Design the roof, outer walls and rear wall of a shielded cage for two QSFP28 modules side by side. Distances are from the cage's mouth (x), its middle (y) and the board's face (z).

- Bays: 18.65 x 8.8 mm, centred on y = ±9.475, floor at z = 0.6. Modules are 18.35 x 8.5.
- A module's nose stops at x = 48. Its shoulders are caught at x = 18.1, with half of a 100 N pull at the outer wall.
- Board: plated 1.05 mm holes at y = ±18.925, x = 10.7 to 55.7 in steps of 9; and at x = 60.675, three for each bay, 7.3 apart.
- A sink's pad, 13.2 wide, reaches each module from above between x = 14.65 and 47.85.
- A 0.3 mm divider at y = 0 sends 2.6 mm tabs through the roof at x = 7.3, 18.8, 29.6, 40.2, 49.2 and 55.6, and hooks near x = 24 and 45.
- A spring clip's side rails have windows 2.9 wide at x = 24.3 and 45.3, with lower edges at z = 4.93. They must be held down.
- The floor, a separate 0.25 mm sheet welded under the walls, ends at x = 44.5.
- At the mouth, an EMI spring strip on each bay's roof has six fingers, 3 mm apart, with their tips at x = 7.9.
- 50,000 a year, fitted without heat.

One sheet has to be shield, latch and spring, so I use hard nickel silver, 0.25 mm thick, from a progressive die.

Each outer wall has a flap 10 mm long and 4.8 mm wide, leaning in by 4°, or 0.7 mm. A passing module flattens it: 1.5 x 125,000 x 0.25 x 0.7 / 10² = 330 MPa, below the 510 MPa yield. As a strut pinned at both ends it bears π² x 125,000 x 0.00625 / 10² = 77 N, against 50 N.

The stop is a 10 mm tab folded down from the rear end of the roof window. Alone it could fold back, so two 1.4 mm wings bear under the roof.

Eighteen pins with slit eyes, 1.2 mm wide, close into the 1.05 mm holes, so the cage is pressed in cold. Four lugs lean out of the walls at 45°: the clip's rails slide down over them and can't rise again.

The part in CadQuery (millimetres):

```python
"""Cage cover."""

from math import cos, radians, sin, tan
import cadquery as cq

CAGE_L = 60.8
CAGE_T = 0.25
DIVIDER_T = 0.3
BAY_W = 18.65
BAY_H = 8.8
FLOOR_Z = 0.6
CAGE_W, CAGE_H = 2 * (BAY_W + CAGE_T) + DIVIDER_T, FLOOR_Z + BAY_H + CAGE_T
BAYS, WALL_Y = [-(BAY_W + DIVIDER_T) / 2, (BAY_W + DIVIDER_T) / 2], (CAGE_W - CAGE_T) / 2
STOP_X, STOP_W, STOP_H, STOP_WING = 48, 10, 1.4, 1.4
LATCH_X, LATCH_L, LATCH_W, LATCH_ANGLE = STOP_X - 29.9, 10, 4.8, 4
WINDOW_X, WINDOW_W, SLIT, ROOT = 14.5, 13.5, 0.4, 0.5
LATCH_ROOT = LATCH_X - LATCH_L * cos(radians(LATCH_ANGLE))
# y, z, width and the side that it leans to: one flap in each outer wall
LATCHES = [(-side * WALL_Y, FLOOR_Z + BAY_H / 2, LATCH_W, side) for side in (-1, 1)]
PIN_XS, REAR_PIN_YS = [10.7 + 9 * i for i in range(6)], [bay + i * 7.3 for bay in BAYS for i in (-1, 0, 1)]
PIN_W = 1.2
PIN_NECK = 0.8
PIN_L = 2.2
FOOT_W = 2.4
TWIST_XS = [7.3, 18.8, 29.6, 40.2, 55.6]
PLAIN_TAB_X = 49.2
TWIST_W = 2.6
LUG_W, LUG_L, LUG_Z, LUG_ANGLE = 2.4, 1.1, 6, 45
EMI_PITCH = 3
EMI_L = 7.9
STRAP_XS = [24.3, 45.3]
HOOK_NECK = 1.4
HOOK_L = 1.2
HOOK_BACK = 0.6


def bent(workplane, middle, thickness, radius):
    """The section of a strip that is bent along a middle line."""
    corners = [cq.Vector(*c) for c in middle]
    runs = [(b - a).normalized() for a, b in zip(corners, corners[1:])]
    line = [(corners[0], runs[0])]
    for corner, u, v in zip(corners[1:-1], runs, runs[1:]):
        setback = (radius + thickness / 2) * tan(u.getAngle(v) / 2)
        line += [(corner - u * setback, u), (corner + v * setback, v)]
    line.append((corners[-1], runs[-1]))
    left, right = [
        [(p.x - u.y * offset, p.y + u.x * offset) for p, u in line]
        for offset in (thickness / 2, -thickness / 2)
    ]
    section = workplane.moveTo(*right[0])
    for side in (left, right[::-1]):
        section = section.lineTo(*side[0])
        for start, end in zip(side[1:-1:2], side[2:-1:2]):
            section = section.lineTo(*start).tangentArcPoint(end, relative=False)
        section = section.lineTo(*side[-1])
    return section.close()


def slab(x0, x1, y0, y1, z0, z1):
    """A block between two corners."""
    return cq.Workplane("XY").box(x1 - x0, y1 - y0, z1 - z0, centered=False).translate((x0, y0, z0))


def lance(body, root, length, width, angle, t, radius):
    """Frees a flap in the cage's sheet along the plane's x, and bends it toward the plane's z."""
    window_l = ROOT + length + SLIT
    window = (
        cq.Workplane(root)
        .center(window_l / 2, 0)
        .rect(window_l, width + 2 * SLIT)
        .extrude(t / 2, both=True)
    )
    middle = [(0, 0), (ROOT, 0), (ROOT + length * cos(radians(angle)), length * sin(radians(angle)))]
    flap_plane = cq.Plane(root.origin, root.xDir, root.yDir * -1)
    flap = bent(cq.Workplane(flap_plane), middle, t, radius).extrude(width / 2, both=True)
    return body.cut(window).union(flap)


def latches(body, t):
    """The flaps that spring in behind a module's shoulders."""
    for y, z, width, side in LATCHES:
        root = cq.Plane((LATCH_ROOT - ROOT, y, z), (1, 0, 0), (0, side, 0))
        body = lance(body, root, LATCH_L, width, LATCH_ANGLE, t, 4 * t)
    return body


def press_pins(workplane, places, t):
    """Eye-of-the-needle pins, at their free width, under a wall of the cage, each on a foot that stands on the board."""
    half = [
        (FOOT_W / 2, FLOOR_Z), (FOOT_W / 2, 0),
        (PIN_NECK / 2, 0), (PIN_W / 2, -0.5), (PIN_W / 2, -1.1), (0.25, -PIN_L),
    ]
    outline = [(-x, z) for x, z in half] + half[::-1]
    pins = (
        cq.Sketch()
        .push([(place, 0) for place in places])
        .polygon(outline + outline[:1])
        .reset()
        .push([(place, -0.85) for place in places])
        .slot(1.2 - SLIT, SLIT, angle=90, mode="s")
        .reset()
    )
    return workplane.placeSketch(pins).extrude(t / 2, both=True)


def wall_foot(y, t):
    """A long wall's pins, and the skirt that closes it down to the board behind the floor."""
    skirt = slab(PIN_XS[-2] - FOOT_W / 2, CAGE_L - 3 * CAGE_T, y - t / 2, y + t / 2, 0, FLOOR_Z)
    return skirt.union(press_pins(cq.Workplane("XZ", origin=(0, y, 0)), PIN_XS, t))


t, top, roof = CAGE_T, CAGE_H - CAGE_T, CAGE_H - CAGE_T / 2
rear, fold, stop, wing = CAGE_L - t / 2, CAGE_L - 3 * t, STOP_X + t / 2, (STOP_W - t) / 2

cover = bent(
    cq.Workplane("YZ"),
    [(-WALL_Y, FLOOR_Z), (-WALL_Y, roof), (WALL_Y, roof), (WALL_Y, FLOOR_Z)], t, t,
).extrude(fold)

# rear wall
rear_wall = bent(
    cq.Workplane("XZ"), [(fold, roof), (rear, roof), (rear, FLOOR_Z)], t, t
).extrude(CAGE_W / 2 - 2 * t, both=True)
cover = cover.union(rear_wall)
cover = cover.union(press_pins(cq.Workplane("YZ", origin=(rear, 0, 0)), REAR_PIN_YS, t))
cover = latches(cover, t)
for side in (-1, 1):
    cover = cover.union(wall_foot(side * WALL_Y, t))
    for x in STRAP_XS:
        root = cq.Plane((x, side * WALL_Y, LUG_Z), (0, 0, -1), (0, side, 0))
        cover = lance(cover, root, LUG_L, LUG_W, LUG_ANGLE, t, t)

# openings in the roof
window_l = STOP_X + 3 * t - WINDOW_X
windows = (
    cq.Workplane("XY", origin=(0, 0, CAGE_H))
    .pushPoints([(WINDOW_X + window_l / 2, bay) for bay in BAYS])
    .rect(window_l, WINDOW_W)
    .extrude(-t)
    .edges("|Z")
    .fillet(0.3)
)
twist_slots = (
    cq.Workplane("XY", origin=(0, 0, CAGE_H))
    .pushPoints([(x, 0) for x in (*TWIST_XS, PLAIN_TAB_X)])
    .slot2D(TWIST_W + 0.2, SLIT)
    .extrude(-t)
)
hook_slots = (
    cq.Workplane("XY", origin=(0, 0, CAGE_H))
    .pushPoints([(x - HOOK_BACK + (HOOK_L - HOOK_NECK) / 2, 0) for x in STRAP_XS])
    .rect(HOOK_NECK + HOOK_L + 0.1, SLIT)
    .extrude(-t)
)
cover = cover.cut(windows).cut(twist_slots).cut(hook_slots)

# a keyhole behind each EMI finger
keyholes = [(EMI_L + 1.4, bay + (i - 2.5) * EMI_PITCH) for bay in BAYS for i in range(6)]
key_slots = (
    cq.Workplane("XY", origin=(0, 0, CAGE_H))
    .pushPoints(keyholes)
    .slot2D(2.2, 0.6)
    .extrude(-t)
)
key_heads = (
    cq.Workplane("XY", origin=(0, 0, CAGE_H))
    .pushPoints([(x + 1.3 / 2, y) for x, y in keyholes])
    .rect(1.3, 1.3)
    .extrude(-t)
    .edges("|Z")
    .fillet(0.3)
)
cover = cover.cut(key_slots).cut(key_heads)

for bay in BAYS:  # module stops, each braced by two wings that bear under the roof
    tongue = bent(
        cq.Workplane("XZ", origin=(0, bay, 0)),
        [(STOP_X + 3 * t, roof), (stop, roof), (stop, top - STOP_H)], t, t,
    ).extrude(STOP_W / 2 - 2 * t, both=True)
    wings = bent(
        cq.Workplane("XY", origin=(0, bay, top - STOP_H)),
        [(STOP_X + STOP_WING, -wing), (stop, -wing), (stop, wing), (STOP_X + STOP_WING, wing)], t, t,
    ).extrude(STOP_H - 2 * t)
    cover = cover.union(tongue).union(wings)
    for y in (bay - wing, bay + wing):
        cover = cover.union(
            slab(STOP_X + 3 * t, STOP_X + STOP_WING, y - t / 2, y + t / 2, top - STOP_H, top - 0.02)
        )

result = cover
```
